- Closes the back of a drone's action-camera case and holds the parts inside.
- Datum: the case's tilt axis; X across, Y back, Z up. The case's rim is at Y = 8, 62.5 x 42 mm outside, walls 1.8 mm. It spans X = -37.5 to 25 and Z = 12 to 54, its corners bevelled 4 mm at the top and 2 mm at the bottom. Below Z = 31 its +X side lies 3.5 mm further in, at X = 21.5, and a 45 degree slope joins the two up to Z = 34.5.
- Main board: rear face at Y = 2, clamped to the case by 2 mm tapping screws at (-32.2, 17.2), (17, 17.2), (-9.6, 48.8). A fourth screw at (22.7, 46.5) goes into the case.
- Lens block: 21 mm body at (7.8, 38.5), back at Y = 7, with a 15 mm square foam pad behind it. A 20 N push on the lens must not reach the sensor.
- Regulator board: rear face at Y = 5, screws at (-30.9, 44.7) and (-15.9, 44.7). Its power lead comes from behind to a socket that opens downwards at X = -23.4, Z = 28.
- Buttons pass the top edge at X = -22.8, 14.4 mm wide.
- The camera turns up to 6 W into heat. 100 a year.

The lid does the clamping as well as the closing, so most of its shape is standoffs. Three of 6 mm reach the main board and share its screws; two of 3 mm carry the regulator, with 1.6 mm pilot holes for tapping screws.

Behind the lens block stands a square rim 0.85 mm high. It leaves 0.15 mm free, so the foam normally holds the block forward. A push on the lens lands on the rim, outside the sensor's pad.

The plate is 1.6 mm thick. A lip, 1.2 mm thick and 2 mm high, enters the case with 0.15 mm of play and makes a closed box of the two. It is cut away at the fourth screw's boss and at the buttons.

An 8 x 16 mm opening passes the power plug, and six slots let warm air out. ASA suits the heat. Printed outside down, all the standoffs rise without support.

The part in build123d (millimetres):

```python
"""Case lid."""

from build123d import *

M2_CLEAR = 2.3
PILOT = 1.6  # for 2 mm thread-forming screws
BOSS_D = 4.8
TAB_R = 4.5
HOOD_T = 1.5
CASE_X0, CASE_X1, CASE_Z0, CASE_Z1 = -37.5, 25, 12, 54
CASE_STEP, CASE_STEP_Z, CASE_CHAMFER = 3.5, 31, 4
CASE_DEPTH, CASE_WALL, LID_T = 14, 1.8, 1.6
FACE = -TAB_R - HOOD_T
BACK = FACE + CASE_DEPTH
LIP_T, LIP_H, LIP_PLAY = 1.2, 2, 0.15  # the lid's lip
LENS_AT = (7.8, 38.5)
LENS_BODY = 21
NOTCH_X = -22.8
NOTCH_W = 15.5
CASE_BOSSES = [(-32.2, 17.2), (17, 17.2), (-9.6, 48.8)]  # these three clamp the main board
CORNER_BOSS = (22.7, 46.5)  # and this one holds the lid down beyond the lens
MAIN_Y = 1
MAIN_T = 1
LID_SPOT = 0.4  # spot faces of the lid screws
LENS_BACK, SENSOR_PAD, LENS_FLOAT = 7, 15, 0.15  # a rim on the lid stops the lens block after this much
BEC_AT = (-23.4, 39.5)
BEC_T = 1
BEC_Y = 4
BEC_HOLES = [(-7.5, 5.2), (7.5, 5.2)]
BEC_SOCKET = (0, -8.6)


def across(y):
    """The plane at depth y, with sketch axes X and Z; a negative extrusion goes back from it."""
    return Plane.XZ.offset(-y)


def case_outline(inset=0.0):
    c, low_x = CASE_CHAMFER, CASE_X1 - CASE_STEP
    with BuildSketch(mode=Mode.PRIVATE) as outline:
        Polygon((CASE_X0 + c / 2, CASE_Z0), (low_x - c / 2, CASE_Z0), (low_x, CASE_Z0 + c / 2), (low_x, CASE_STEP_Z), (CASE_X1, CASE_STEP_Z + CASE_STEP),
                (CASE_X1, CASE_Z1 - c), (CASE_X1 - c, CASE_Z1), (CASE_X0 + c, CASE_Z1), (CASE_X0, CASE_Z1 - c), (CASE_X0, CASE_Z0 + c / 2), align=None)
        if inset:
            offset(amount=-inset, kind=Kind.INTERSECTION)
    return outline.sketch


def on_bec(point):
    """(X, Z) in the case of a point of the regulator board, whose parts face the lid."""
    return BEC_AT[0] - point[0], BEC_AT[1] + point[1]


outline, lip, within = case_outline(), case_outline(CASE_WALL + LIP_PLAY), case_outline(CASE_WALL + LIP_PLAY + LIP_T)
with BuildPart() as lid:
    with BuildSketch(across(BACK)):
        add(outline)
        with Locations((BEC_AT[0], on_bec(BEC_SOCKET)[1] - 4)):
            RectangleRounded(8, 16, 1.5, mode=Mode.SUBTRACT)
        with Locations((-2, 21.5)), GridLocations(4.5, 0, 6, 1):
            SlotOverall(10, 2.2, rotation=90, mode=Mode.SUBTRACT)
    extrude(amount=-LID_T)
    with BuildSketch(across(BACK)):  # the lip locates the lid, and makes a closed box of the case
        add(lip)
        add(within, mode=Mode.SUBTRACT)
        with Locations(CORNER_BOSS):
            Rectangle(2 * BOSS_D, BOSS_D + 0.6, mode=Mode.SUBTRACT)
    extrude(amount=LIP_H)
    with BuildSketch(across(BACK + LID_T)):
        with Locations((NOTCH_X, CASE_Z1)):
            RectangleRounded(NOTCH_W, 12, 1.5)
    extrude(amount=LID_T + LIP_H, mode=Mode.SUBTRACT)
    with BuildSketch(across(BACK)):  # the lens block's stop, round its pad
        with Locations(LENS_AT):
            RectangleRounded(LENS_BODY, LENS_BODY, 3)
            RectangleRounded(SENSOR_PAD + 1.4, SENSOR_PAD + 1.4, 1, mode=Mode.SUBTRACT)
    extrude(amount=BACK - LENS_BACK - LENS_FLOAT)
    with BuildSketch(across(BACK)):
        with Locations(*CASE_BOSSES):
            Circle(BOSS_D / 2)
    extrude(amount=BACK - MAIN_Y - MAIN_T)
    with BuildSketch(across(BACK)):
        with Locations(*map(on_bec, BEC_HOLES)):
            Circle(BOSS_D / 2)
    extrude(amount=BACK - BEC_Y - BEC_T)
    with BuildSketch(across(BEC_Y + BEC_T)):
        with Locations(*map(on_bec, BEC_HOLES)):
            Circle(PILOT / 2)
    extrude(amount=-CASE_DEPTH, mode=Mode.SUBTRACT)
    with BuildSketch(across(MAIN_Y)):
        with Locations(*CASE_BOSSES, CORNER_BOSS):
            Circle(M2_CLEAR / 2)
    extrude(amount=-CASE_DEPTH, mode=Mode.SUBTRACT)
    with BuildSketch(across(BACK + LID_T)):
        with Locations(*CASE_BOSSES):
            Circle(2.05)
    extrude(amount=LID_SPOT, mode=Mode.SUBTRACT)

result = lid.part
```
